- Hangs under a crate gripper's top plate and holds a guide rod, a guard and a sensor.
- Datum: the top plate's underside, and the post's upright middle line.
- Top plate: 12.7 thick, with 9 holes at ±13 and reamed 6 holes at ±26, all in one line.
- Guide rod: 12.7 across, level, parallel to that line, 42.3 down, in the same upright plane as the holes; it must not slide.
- Guard: 1.9 sheet on the inner face, two M5 screws, 94.3 and 164.3 down.
- Sensor: on the outer face, two M4 screws at ±13, 177.3 down.
- The rod takes only knocks from the jaws: 500 N, 160 from the middle.
- Two a gripper, 1,000 a year; either may carry the sensor.

A flat plate on edge does all of this, so the post is laser-cut from 19.05 mm 6061-T6 and drilled in a jig. The rod sets that thickness: its hole runs edgewise through the plate and leaves 3.2 mm on each side.

The post is 66 mm wide, which gives the rod a long hold and room for both dowels. It is 190 mm long, just past the sensor's screws.

A laser-cut edge isn't true enough to set the rod level. The top edge is therefore milled, and the holes are drilled from it. Two M8 threads pull it up, and a dowel and a diamond pin place it. A sideways knock twists the post with 500 x 0.16 = 80 N m, or 1,540 N on each pin. The push itself adds 250 N on the pin nearer the knock, which makes 1,790 N. Either pin can be the nearer one. That is 63 MPa in the round 6 mm pin and about 113 MPa in the relieved head of the other.

An M3 set screw from the inner face locks the rod. Both posts have the sensor's threads, so there is one part to stock.

The model, in build123d:

```python
"""Gripper post, drawn lying flat: y = 0 is its top edge, under the top plate, and +y is up. z = 0 is its inner face.

FRAME_Z, GUIDE_Z, GUARD_Z and SENSOR_Z are heights from the robot's tool flange; FRAME_Z is the top plate's underside.
"""

import math
from typing import NamedTuple
from build123d import *

class Screws(NamedTuple):
    """A set of socket screws. Its joint face is z = 0, and the heads lie toward +z."""

    points: tuple
    m: int
    length: float
    grip: float
    sink: float = 0  # depth of the counterbore
    through: float = 0  # thickness of a wall that is tapped right through

    @property
    def thread(self):
        return self.through + 2 * PITCH[self.m] if self.through else self.length - self.grip + max(2, math.ceil(1.5 * PITCH[self.m]))


def up(z, x=0, y=0):
    return Pos(x, y, z)


def down(z, x=0, y=0):
    return Pos(x, y, z) * Rot(180, 0, 0)


def near(y, x=0, z=0):
    """A face that looks to -y, with x and z as its own x and y."""
    return Pos(x, y, z) * Rot(90, 0, 0)


def far(y, x=0, z=0):
    return Pos(x, y, z) * Rot(-90, 0, 0)


def rear(x, y=0, z=0):
    """A face that looks to +x, with y and z as its own x and y."""
    return Plane((x, y, z), (0, 1, 0), (1, 0, 0)).location


def spin(angle):
    return Rot(0, 0, angle)


PITCH = {3: 0.5, 4: 0.7, 5: 0.8, 6: 1, 8: 1.25, 10: 1.5, 12: 1.75, 16: 2, 20: 2.5}
TAP_DRILL = {3: 2.5, 4: 3.3, 5: 4.2, 6: 5, 8: 6.8, 10: 8.5, 12: 10.2, 16: 14, 20: 17.5}
DOWEL = (6, 20)
ADAPTER_T = 22
COLUMN_LENGTH = 138
THIN_PLATE, THICK_PLATE = 12.7, 19.05
DECK_TOP = -ADAPTER_T - COLUMN_LENGTH
FRAME_Z = DECK_TOP - THIN_PLATE
POST = (66, 190)
POST_SCREWS = Screws(((13, 0), (-13, 0)), 8, 30, THIN_PLATE)
POST_DOWELS = ((26, 0), (-26, 0))
SEATING_EDGE = far(0, 0, THICK_PLATE / 2)
GUIDE_D = 12.7
GUIDE_Z = -215
GUIDE_SET_SCREW = Screws(((0, GUIDE_Z - FRAME_Z),), 3, 3, 0, through=4)
GUARD_T = 1.9  # stiff enough to be tumbled
GUARD_Z = -302
GUARD_SCREWS = Screws(((0, 35), (0, -35)), 5, 12, GUARD_T)
SENSOR_Z, SENSOR_SCREWS = -350, Screws(((13, 0), (-13, 0)), 4, 20, 12)
POST_TAPS = [(POST_SCREWS, SEATING_EDGE), (GUARD_SCREWS, down(0, 0, GUARD_Z - FRAME_Z)), (GUIDE_SET_SCREW, down(0) * spin(180)),
             (SENSOR_SCREWS, up(THICK_PLATE, 0, SENSOR_Z - FRAME_Z))]


def outline(points):
    """A closed outline through points (x, y) or (x, y, corner radius)."""
    with BuildSketch() as sketch:
        Polygon(*[p[:2] for p in points], align=None)
        for x, y, *radius in points:
            if any(radius):
                fillet(sketch.vertices().sort_by_distance((x, y, 0))[0], radius[0])
    return sketch.sketch


def turned(section, place=Pos(), mode=Mode.ADD):
    """Revolves a half section of points (radius, z) about the z of place."""
    revolve(place * near(0) * outline(section), Axis(place), mode=mode)


def slab(shape, height, place=Pos(), draft=0, edge=0, mode=Mode.ADD, under=0):
    """Extrudes an outline along the z of place, with draft, and with rounded top and under edges."""
    with BuildPart() as block:
        extrude(outline(shape) if isinstance(shape, list) else shape, height, taper=draft)
        for end, radius in ((-1, edge), (0, under)):
            if radius:
                fillet(block.edges().group_by(Axis.Z)[end], radius)
    add(place * block.part, mode=mode)


def cutter(section):
    with BuildPart() as tool:
        turned(section)
    return tool.part


def holes(section, points, place):
    tool = cutter(section)
    with Locations(*[place * Pos(*p) for p in points]):
        add(tool, mode=Mode.SUBTRACT)


def tap(screws):
    r, core, end = screws.m / 2, TAP_DRILL[screws.m] / 2, -screws.thread - 2 * PITCH[screws.m]
    return cutter([(0, 0.5), (r, 0.5), (r, -screws.thread), (core, -screws.thread), (core, end), (0, end - 0.6 * core)])


def all_tapped(patterns):
    add([place * Pos(*p) * tap(screws) for screws, place in patterns for p in screws.points], mode=Mode.SUBTRACT)


def drilled(d, depth, points=((0, 0),), place=Pos()):
    holes([(0, 0.5), (d / 2, 0.5), (d / 2, -depth), (0, -depth)], points, place)


def dowel_holes(dowel, points, place, unreamed=1):
    """Blind reamed holes for half a dowel's length, with the drill's lead under them."""
    r, depth = dowel[0] / 2, dowel[1] / 2 + 2
    holes([(0, 0.5), (r, 0.5), (r, unreamed - depth), (r - 0.1, unreamed - depth), (r - 0.1, -depth), (0, -depth - 0.6 * (r - 0.1))], points, place)


POST_OUTLINE = [(-POST[0] / 2, 0), (-POST[0] / 2, -POST[1], 6), (POST[0] / 2, -POST[1], 6), (POST[0] / 2, 0)]

with BuildPart() as post:
    slab(POST_OUTLINE, THICK_PLATE)
    drilled(GUIDE_D + 0.03, POST[0] + 1, place=rear(POST[0] / 2, GUIDE_Z - FRAME_Z, THICK_PLATE / 2))
    dowel_holes(DOWEL, POST_DOWELS, SEATING_EDGE, 0.1)
    all_tapped(POST_TAPS)

result = post.part
```
